Turns a robot's vertical 10 mm spline shaft while the shaft slides through it. Heights are from the sleeve's lower end.

- Spline nut: 21 mm across, 33 mm long, entering from below; its 3 mm keyway spans heights 8.5 to 21.5.
- Two flanged bearings, 25 mm bore, with inner rings 28.8 mm across: outer ends at heights 39 and 67.
- Belt pulley, 25 mm bore: hub from height 71, belt at 85, M4 set screw at 75.75.
- Home sensor at height 24.5: a 3.1 mm gap, open between radii 15.2 and 22.8 mm. It must see light once a turn.
- Torque 0.65 N m at most, up to 800°/s.
- Clean indoor air.
- Annual need: 400.

Everything here shares one axis, so the sleeve is turned from 6061-T6 bar. The load is small: 0.65 N m at the nut's 10.5 mm radius is 62 N, carried by two M3 set screws in the keyway.

The lower end is 28 mm across with a 21 mm pocket, leaving 3.5 mm of wall for those threads. The pocket is 34 mm deep. Above it a 12 mm bore clears the shaft by 1 mm all round.

At height 39 the outside steps down to 25 mm, and this shoulder locates the lower bearing on its inner ring. The same 25 mm runs on to the pulley. A flat 0.5 mm deep takes the pulley's set screw, so its burr can't jam the bore.

The home disc is part of the sleeve: 39 mm across and 1.5 mm thick, with about 0.8 mm free on each side in the sensor. Its 4 mm slot runs in to radius 15. The 28 mm body passes the sensor's tips by 1.2 mm.

The model, in FreeCAD:

```python
"""Spline sleeve. z runs up from the robot's bench: the sleeve's lower end, height 0, is at z = 385."""

import FreeCAD as App
import Part
from FreeCAD import Vector

M3 = 3
LEAD_IN = 0.4
QUILL_D = 10
R_BELT_Z = 470
HOUSING_Z = (425.5, 450.5)
SLEEVE_Z, SLEEVE_D, DISC_Z, DISC_D, DISC_T = (385, 474), 28, 409.5, 39, 1.5
SLEEVE_FLAT = (12, R_BELT_Z - 13, R_BELT_Z - 5)  # for the pulley's set screw: height over the axis, from, to
NUT_D, NUT_L, NUT_SCREW_Z = 21, 33, (397, 403)  # 10 mm ball spline
FLANGES = {"686": (15, 1.1), "6800": (21, 1), "6805": (40, 1.5)}


def block(x0, x1, y0, y1, z0, z1):
    return Part.makeBox(x1 - x0, y1 - y0, z1 - z0, Vector(x0, y0, z0))


def spin(profile):
    """Revolves a profile of (radius, z) about z."""
    points = [Vector(r, 0, z) for r, z in profile]
    face = Part.Face(Part.makePolygon(points + points[:1]))
    return face.revolve(Vector(0, 0, 0), Vector(0, 0, 1), 360)


SLEEVE_SPAN = (HOUSING_Z[0] - FLANGES["6805"][1], HOUSING_Z[1] + FLANGES["6805"][1])
SLEEVE_OUTSIDE = [(SLEEVE_D / 2 - 0.4, SLEEVE_Z[0]), (SLEEVE_D / 2, SLEEVE_Z[0] + 0.4), (SLEEVE_D / 2, DISC_Z - DISC_T / 2), (DISC_D / 2, DISC_Z - DISC_T / 2), (DISC_D / 2, DISC_Z + DISC_T / 2),
                  (SLEEVE_D / 2, DISC_Z + DISC_T / 2), (SLEEVE_D / 2, SLEEVE_SPAN[0]), (12.5, SLEEVE_SPAN[0]), (12.5, SLEEVE_Z[1] - 0.5), (12, SLEEVE_Z[1])]
SLEEVE_BORE, NUT_POCKET, DISC_SLOT = QUILL_D + 2, SLEEVE_Z[0] + NUT_L + 1, (4, 17)
SLEEVE_INSIDE = [(SLEEVE_BORE / 2, SLEEVE_Z[1]), (SLEEVE_BORE / 2, NUT_POCKET), (NUT_D / 2, NUT_POCKET), (NUT_D / 2, SLEEVE_Z[0] + LEAD_IN), (NUT_D / 2 + LEAD_IN, SLEEVE_Z[0])]

sleeve = spin(SLEEVE_OUTSIDE + SLEEVE_INSIDE)

# the home slot
r, x, z = DISC_SLOT[0] / 2, -DISC_SLOT[1], DISC_Z - DISC_T
a, b, c, d = Vector(x - 8, -r, z), Vector(x, -r, z), Vector(x, r, z), Vector(x - 8, r, z)
slot = Part.Wire([
    Part.LineSegment(a, b).toShape(),
    Part.Arc(b, Vector(x + r, 0, z), c).toShape(),
    Part.LineSegment(c, d).toShape(),
    Part.LineSegment(d, a).toShape(),
])
sleeve = sleeve.cut(Part.Face(slot).extrude(Vector(0, 0, 2 * DISC_T)))

sleeve = sleeve.cut(block(SLEEVE_FLAT[0], SLEEVE_D, -SLEEVE_D / 2, SLEEVE_D / 2, *SLEEVE_FLAT[1:]))
for z in NUT_SCREW_Z:
    sleeve = sleeve.cut(Part.makeCylinder(M3 / 2, SLEEVE_D, Vector(0, 0, z), Vector(1, 0, 0)))

result = sleeve
Part.show(result)
```
